- Ties the tops of four posts on a drone's electronics tower and holds a buzzer and a mast.
- Datum: the tower's centre, x forward, y left.
- Posts: M3 standoffs at (±42, ±42).
- Buzzer: 30 mm disc centred at (-14, 42), with M2 lugs 19 mm to either side along x.
- Mast foot: M3 screws at (17, 42) and (33, 42). Its socket, 9 mm across and centred on the mast at (25, 53), passes down just outside this part. The mast pushes sideways with about 3 N in a hard landing.
- Below: a 97 x 66 mm development board whose buttons must be pressed from above. The taller one, at (20, -14), reaches 1.1 mm above this part's underside.
- One needed a year, indoors.

Because a button rises into this part's own plane, the middle must be open. I make it a square ring, 87 mm outside with bars 5 mm wide, routed from 1.6 mm FR4. The 77 mm opening leaves the buttons free to a finger.

A 5 mm bar is too narrow for M3 holes, so it swells to 9 mm lobes at the four posts and at the mast foot's screws. From the outer mast screw to the nearby post the full 9 mm width carries on, which takes the mast's push straight into that post.

On the same side a 7 mm wide strip runs under the buzzer's lugs, with a 24 mm disc to back its body. Buzzer and mast share this one edge, so the other three stay slim. Inside corners have 1.5 mm radius for the cutter.

The model, in build123d:

```python
"""Top frame."""

import math
from build123d import *

M2_CLEAR = 2.4
M3_CLEAR = 3.4
CORNER = 1.5  # least inside radius of the routed plates
POST = 42
DECK_T = 1.6
FRAME_T = DECK_T
POSTS = ((POST, POST), (POST, -POST), (-POST, -POST), (-POST, POST))
FRAME_OUT, FRAME_BAR, FRAME_LOBE = 87, 5, 4.5
BUZZER_D = 30
BUZZER_LUG = 19
BUZZER_X = -14
MAST_AT = (25, 53)
MAST_SCREWS = ((-8, POST - MAST_AT[1]), (8, POST - MAST_AT[1]))


def inside_corners(sketch):
    """The sharp corners of an outline at which a cutter leaves a radius."""
    face = sketch.face()
    round_about = lambda v: sum(face.is_inside((v.X + 0.2 * math.cos(k * math.pi / 18 + 0.01), v.Y + 0.2 * math.sin(k * math.pi / 18 + 0.01), 0)) for k in range(36))
    return [v for v in face.vertices() if round_about(v) > 19]


mast_screws = [(MAST_AT[0] + x, MAST_AT[1] + y) for x, y in MAST_SCREWS]
with BuildPart() as frame:
    with BuildSketch() as outline:
        Rectangle(FRAME_OUT, FRAME_OUT)
        Rectangle(FRAME_OUT - 2 * FRAME_BAR, FRAME_OUT - 2 * FRAME_BAR, mode=Mode.SUBTRACT)
        with Locations(*POSTS, mast_screws[0]):
            Circle(FRAME_LOBE)
        with Locations(((mast_screws[1][0] + POST) / 2, POST)):
            SlotCenterToCenter(POST - mast_screws[1][0], 2 * FRAME_LOBE)
        with Locations(((BUZZER_X + BUZZER_LUG - POST) / 2, POST)):  # outrigger for the buzzer
            SlotCenterToCenter(BUZZER_X + BUZZER_LUG + POST, 7)
        with Locations((BUZZER_X, POST)):
            Circle(BUZZER_D / 2 - 3)
        fillet(inside_corners(outline), CORNER)
    extrude(amount=FRAME_T)
    with Locations(*POSTS, *mast_screws):
        Hole(M3_CLEAR / 2)
    with Locations((BUZZER_X, POST)), GridLocations(2 * BUZZER_LUG, 0, 2, 1):
        Hole(M2_CLEAR / 2)

result = frame.part
```
